Connect a tee to a port on the wall of an oven, inside its control housing. The line admits air, or nitrogen at 0.1 bar, and is under full vacuum the rest of the time. Keep at least 4 mm of bore.

Both ends are compression fittings for 1/4 inch (6.35 mm) tube, with sockets 7 mm deep and nuts 12 mm long that must slide back for assembly. Take the mouth of the wall port as origin; it faces left, away from the wall. The tee's mouth is 93 mm forward, 70.9 left and 37 up, and faces backward.

The housing's side cover is 119 mm left of the origin and its roof 88 above. The port shifts by up to 1 mm as the oven heats, so the connection must give a little. One per oven, 600 a year.

Soft copper tube suits this: it bends cold, gives a little when the port shifts, and the fittings' sleeves grip it. The size follows from the sockets, 6.35 outside. With a 0.8 wall the bore is 4.75, above the 4 asked.

Two bends are the least that join these mouths. From the tee the pipe runs straight back, then slopes down at 28 degrees to the port's height, and finally turns 90 degrees toward the wall. The slope takes up the whole 37 mm of height, so no third bend is needed.

Both bends have a centreline radius of 19, three times the diameter, so the tube does not flatten and one bending tool makes both.

The straight ends matter for the fittings. They are 25 mm at the tee and 59 at the port. After 7 mm in the socket, 18 remain at the shorter one, enough to slide back a 12 mm nut. The developed length is about 179 mm.

The model, in FreeCAD:

```python
"""Vent pipe. x points forward, y right and z up. The origin is the pipe's end in the tee's socket,
100 forward, 70.9 left and 37 up from the mouth of the wall port."""

import math
import FreeCAD as App
import Part
from FreeCAD import Vector

PORT_Z = 325
VENT_PORT_X = 105
PANEL_MID = -67.5
VALVE_Z, VALVE_PITCH = 362, 50.8
VENT_AT = (PANEL_MID - VALVE_PITCH / 2, VALVE_Z)
SMALL_D, SMALL_WALL = 6.35, 0.8  # 1/4 inch tube
SOCKET = 7
TEE_ARM = 17
PIPE_R = 19
NIPPLE_OUT = 22
TEE_X = 215
VENT_BEND_X = 175
TEE_STOP = TEE_ARM - SOCKET
VENT_PIPE = [(TEE_X - TEE_STOP, *VENT_AT), (VENT_BEND_X, *VENT_AT), (VENT_PORT_X, VENT_AT[0], PORT_Z), (VENT_PORT_X, SOCKET - NIPPLE_OUT, PORT_Z)]

points = [Vector(*p) - Vector(*VENT_PIPE[0]) for p in VENT_PIPE]

# centre line: straight runs joined by tangent bends
edges = []
start = points[0]
for before, corner, after in zip(points, points[1:], points[2:]):
    u = (before - corner).normalize()
    v = (after - corner).normalize()
    half = u.getAngle(v) / 2
    setback = PIPE_R / math.tan(half)
    bend_start = corner + u * setback
    bend_mid = corner + (u + v).normalize() * (PIPE_R / math.sin(half) - PIPE_R)
    bend_end = corner + v * setback
    edges.append(Part.LineSegment(start, bend_start).toShape())
    edges.append(Part.Arc(bend_start, bend_mid, bend_end).toShape())
    start = bend_end
edges.append(Part.LineSegment(start, points[-1]).toShape())
centre = Part.Wire(edges)


def sweep(radius):
    profile = Part.Wire(Part.makeCircle(radius, points[0], points[1]))
    return centre.makePipeShell([profile], True, False)


pipe = sweep(SMALL_D / 2).cut(sweep(SMALL_D / 2 - SMALL_WALL))

result = pipe
Part.show(result)
```
